The head of a lift arm turns on this fixed upright spindle, which takes 4.8 kN m of bending from any side. Heights are from the top of the flange that holds it. The flange is 22 mm deep, with a 100 mm bore chamfered 4.5 mm underneath, and twelve M10 threads on a 122 mm circle, screwed from below; there the room is 150 mm across. A 100 mm shaft seal runs at 29 to 41 mm. Two tapered roller bearings follow, with bores of 85 and 75 mm and their outer faces at 44 and 233 mm, the upper one set through a 16 mm long sleeve by an M75 × 2 nut with a tab washer above 249 mm. Between them a brake pad and two seals rub on an 80 mm diameter, the pad at 133 mm. Hoses pass through the middle to a 40 mm plug, 20 mm long, in the top. Sixty a year.

Every diameter steps down upward, so seal, bearings and nut all go on from the top. The flange therefore takes the spindle from below, by a collar 148 mm across and 18 mm thick. Each screw carries 2 × 4.8 / (12 × 0.061) = 13 kN.

I turn it in one piece from prehardened 42CrMo4, and grind the bearing seats, the 80 mm drum and the land under the 100 mm seal. With the 40 mm bore, nominal bending is highest where the drum begins, at about 90 MPa. The collar's corner is the harder place, since it concentrates the stress, and the bending reverses as the arm turns. It gets an R4 fillet, which lies in the flange's chamfer; I estimate 250 MPa, to be tested.

The lower seat is 0.025 mm oversize for a shrink fit. The upper one is 0.02 mm under, so that its bearing slides as the nut sets the preload. An 8 mm keyway holds the washer's tongue, and an M5 hole in it locks the plug.

The model, in CadQuery:

```python
"""Slew spindle."""

import cadquery as cq

BREAK, LEAD_IN = 0.5, 1
RUNNING_PLAY, SLIDING_PLAY = 0.05, 0.02  # the second is g6 in a bearing's bore
CLEAR = {4: 4.5, 5: 5.5, 6: 6.6, 8: 9, 10: 11, 12: 13.5, 16: 17.5}
FLANGE_T = 19
REGISTER_H = 3
SLEW_MAIN, SLEW_BEARING = (85, 130, 29, 29, 22), (75, 130, 27.25, 25, 22)  # 32017 X and 30215
SLEW_D = SLEW_BEARING[0]
SLEW_SEAL_W = 12
SEAL_GAP = 3
SLEW_NUT = (98, 88, 13, 8, 3.5)  # KM15: outside, face, height, slot width and depth
SEAT_OVER = 2
RAMP_L = 6
CONE_GRIP = 0.025
SHOULDER_R = 1.5  # the largest that the cones allow
COLLAR_R = 4  # at the bolted collar, where the bending reverses as the arm swings
SLEW_BORE = 40
KEYWAY_L = 30
STEM_SCREW = 5
STEM_SCREW_Z = 5
NECK_D, NECK_H = 100, 29
FOOT_D, FOOT_H, FOOT_PCD, FOOT_BOLTS, FOOT_SCREW = 148, 18, 122, 12, 10  # the spindle's own collar, bolted under its flange: 13 kN a screw
SLEW_END = 26
FOOT_Z = -FLANGE_T - REGISTER_H
SLEW_HOUSING_L = 219
DRUM_D = 80
SLEW_INSET = SLEW_SEAL_W + SEAL_GAP
SLEW_SPINDLE_L = NECK_H + SLEW_HOUSING_L + SLEW_END


def half_section(*corners):
    """The half section of a turned piece: corners (diameter, z), with a chamfer as third size."""
    points = [(d / 2, z) for d, z, *_ in corners]
    section = cq.Sketch().polygon(points + points[:1])
    for d, z, *size in corners:
        if size:
            section.reset().vertices(cq.selectors.NearestToPointSelector((d / 2, z, 0))).chamfer(size[0])
    return section.reset()


def keyway(d, end, nut):
    """The slot for a tab washer's tongue, in the threaded end of a spindle."""
    *_, width, depth = nut
    return cq.Workplane("YZ", origin=(d / 2 - depth, 0, end)).slot2D(2 * KEYWAY_L, width, 90).extrude(d / 2)


def round_shoulder(part, d, z, radius=SHOULDER_R):
    return part.edges("%CIRCLE").filter(
        lambda e: abs(e.radius() - d / 2) < 1e-6 and abs(e.Center().z - z) < 1e-6
    ).fillet(radius)


def stem_screw_hole(d, z):
    """The tapped hole for the set screw that locks the plug in the bore."""
    return cq.Workplane("YZ", origin=(d / 2, 0, z)).circle(STEM_SCREW / 2).extrude(-d / 2)


shoulder, upper = NECK_H + SLEW_INSET, NECK_H + SLEW_HOUSING_L - SLEW_INSET
main_to, seat_from = shoulder + SLEW_MAIN[3], upper - SLEW_BEARING[3] - SEAT_OVER
neck, main, seat, bottom, end = NECK_D - RUNNING_PLAY, SLEW_MAIN[0] + CONE_GRIP, SLEW_D - SLIDING_PLAY, FOOT_Z - FOOT_H, SLEW_SPINDLE_L

part = cq.Workplane("XZ").placeSketch(half_section(
    (SLEW_BORE, bottom, 3), (FOOT_D, bottom, LEAD_IN), (FOOT_D, FOOT_Z, BREAK), (neck, FOOT_Z), (neck, shoulder, LEAD_IN), (main, shoulder),
    (main, main_to), (DRUM_D, main_to + RAMP_L), (DRUM_D, seat_from - RAMP_L), (seat, seat_from),
    (seat, end - SLEW_END - SEAT_OVER), (SLEW_D, end - SLEW_END), (SLEW_D, end, 1.5), (SLEW_BORE, end, LEAD_IN),
)).revolve(360, (0, 0, 0), (0, 1, 0))
part = round_shoulder(part, neck, FOOT_Z, COLLAR_R)
part = round_shoulder(part, main, shoulder)

foot_holes = (
    cq.Workplane("XY", origin=(0, 0, bottom))
    .polarArray(FOOT_PCD / 2, 180 / FOOT_BOLTS, 360, FOOT_BOLTS)
    .circle(CLEAR[FOOT_SCREW] / 2)
    .extrude(FOOT_H)
)

result = (
    part.cut(foot_holes)
    .cut(keyway(SLEW_D, end, SLEW_NUT))
    .cut(stem_screw_hole(SLEW_D, end - STEM_SCREW_Z))
)
```
